A fitting is needed to join the rear end of an airplane's tail boom to the flat post inside its fin, 3,000 times a year, and to keep the fin upright against 0.5 N m of twist. The boom is a carbon tube, 8 mm outside and 6 mm inside, with a notch 2.05 mm wide and 3 mm long at the bottom of its end; from that end, on the axis, the 1.5 mm thick post has one 3 mm hole 4.7 mm ahead and 11.3 mm up and another 4.7 mm behind and 28.9 mm up, and its right and left faces lie 1.5 mm to the right of the boom's middle plane and on that plane. The post is 13 mm wide, leans 28° aft along the line of its holes, and its foot ends 6 mm above the boom's axis. Two servo leads leave the boom's bore to the rear, and the foam round the fitting leaves 16 mm across at the boom.

Angle matters most, since a tilted fin steers the airplane. A key in the sleeve enters the boom's notch, and two 2.95 mm pegs, 20 mm apart, set the post.

The piece is one PA6 moulding: a sleeve 11.4 mm across and 36 mm long, with a 3 mm tab that lies flat against the post. The boom goes 32 mm in, up to a shoulder with a 6 mm opening for the leads. Glued over that length, the joint has about 800 mm², so 0.5 N m gives only 0.16 MPa. The tab is twice as thick as the post: where it leaves the sleeve, its section of 14.7 x 3 mm takes the same 0.5 N m in bending, at about 23 MPa, and moist PA6 yields at about 45 MPa. A tab of 1.5 mm would bear about 90 MPa there. The added thickness lies toward the left, so the fin's designer is asked to make the recess for the tab in the left foam half 3 mm deep, which is 1.5 mm deeper.

A moulded bore needs draft, which would let the boom wobble. Three narrow ribs without draft therefore centre it, and the rest of the bore is wider and leaves room for glue. The mould opens sideways, with a slide into each end of the sleeve.

The part in FreeCAD (millimetres):

```python
"""Tail socket. A sleeve on the boom's end with a pegged tab for the fin post.

x runs to the left, y aft and z up; the middle of the boom's rear end is at (0, 632, 66).
"""

import math
import FreeCAD as App
import Part
from FreeCAD import Vector

DRAFT = 0.6
PLATE = 1.5
BULKHEAD = 2
FORMER_Y = 311
BOOM, BOOM_Z, BOOM_Y = (8, 6), 66, (FORMER_Y + BULKHEAD, 632)  # the boom's diameters, the height of its axis, and y of its two ends
BOOM_KEY = (2, 3)
RUDDER_HINGE = (651, 76)
RUDDER_SWEEP = 28
POST_AHEAD = (28, 15)
POST_PEGS = (-10, 10)
POST_PEG_D = 3
SOCKET_D, SOCKET_Y, SOCKET_TOP = 11.4, (600, 636), 98
TAB_THICK = 3  # at the post's 1.5, the fin's twist would break the tab off the sleeve


def prism(points, way):
    """An outline of 3D points carried along a vector."""
    return Part.Face(Part.makePolygon(points + points[:1])).extrude(way)


def widened(d, long):
    return d + 2 * long * math.tan(math.radians(DRAFT))


SWEEP = math.radians(RUDDER_SWEEP)


def hinge_y(z):
    return RUDDER_HINGE[0] + (z - RUDDER_HINGE[1]) * math.tan(SWEEP)


def on_fin(along, ahead):
    """y and z of a point that far up the rudder's hinge and that far ahead of it."""
    return RUDDER_HINGE[0] + along * math.sin(SWEEP) - ahead * math.cos(SWEEP), RUDDER_HINGE[1] + along * math.cos(SWEEP) + ahead * math.sin(SWEEP)


def fin_band(front, rear, low, high):
    """The outline between two lines ahead of the hinge and two heights."""
    return [(hinge_y(z) - ahead / math.cos(SWEEP), z) for ahead, z in ((front, low), (rear, low), (rear, high), (front, high))]


POST_HOLES = [on_fin(along, sum(POST_AHEAD) / 2) for along in POST_PEGS]
SOCKET_TAB = fin_band(*POST_AHEAD, BOOM_Z + BOOM[0] / 2 + 0.8, SOCKET_TOP)


def socket_bore():
    """The boom's seat, with three ribs without draft that centre the boom and a key for its notch; behind the shoulder, the way for the leads."""
    front, rear = SOCKET_Y
    seat = BOOM[0] + 0.05
    long = BOOM_Y[1] - front
    origin, axis = Vector(0, 0, 0), Vector(0, 0, 1)
    rib = [(seat / 2, 0), (SOCKET_D / 2, 0), (SOCKET_D / 2, long), (seat / 2 + 0.4, long), (seat / 2, long - 2)]
    rib = prism([Vector(u, -0.5, v) for u, v in rib], Vector(0, 1, 0))
    ribs = [rib.rotated(origin, axis, angle) for angle in (90, 210, 330)]
    key = Part.makeBox(BOOM_KEY[0], SOCKET_D / 2 - BOOM[1] / 2 - 0.1, BOOM_KEY[1] - 0.2, Vector(-BOOM_KEY[0] / 2, -SOCKET_D / 2, 0))
    bore = Part.makeCone((seat + 0.2) / 2, widened(seat + 0.2, long) / 2, long + 1)
    bore.rotate(origin, axis, 90)  # the cone's seam falls within a rib
    bore = bore.cut(ribs + [key])
    leads = Part.makeCone(BOOM[1] / 2, widened(BOOM[1], 5) / 2, rear + 1 - BOOM_Y[1], origin, Vector(0, 0, -1))
    bore = bore.fuse(leads).removeSplitter()
    bore.Placement = App.Placement(Vector(0, BOOM_Y[1], BOOM_Z), App.Rotation(Vector(1, 0, 0), 90))
    return bore


sleeve = Part.makeCylinder(SOCKET_D / 2, SOCKET_Y[1] - SOCKET_Y[0], Vector(0, SOCKET_Y[0], BOOM_Z), Vector(0, 1, 0))
tab = prism([Vector(0, y, z) for y, z in SOCKET_TAB], Vector(TAB_THICK, 0, 0))
pegs = [Part.makeCylinder((POST_PEG_D - 0.05) / 2, 0.5 + PLATE - 0.1, Vector(0.5, y, z), Vector(-1, 0, 0)) for y, z in POST_HOLES]
socket = sleeve.multiFuse([tab] + pegs).removeSplitter()

result = socket.cut(socket_bore()).removeSplitter()
Part.show(result)
```
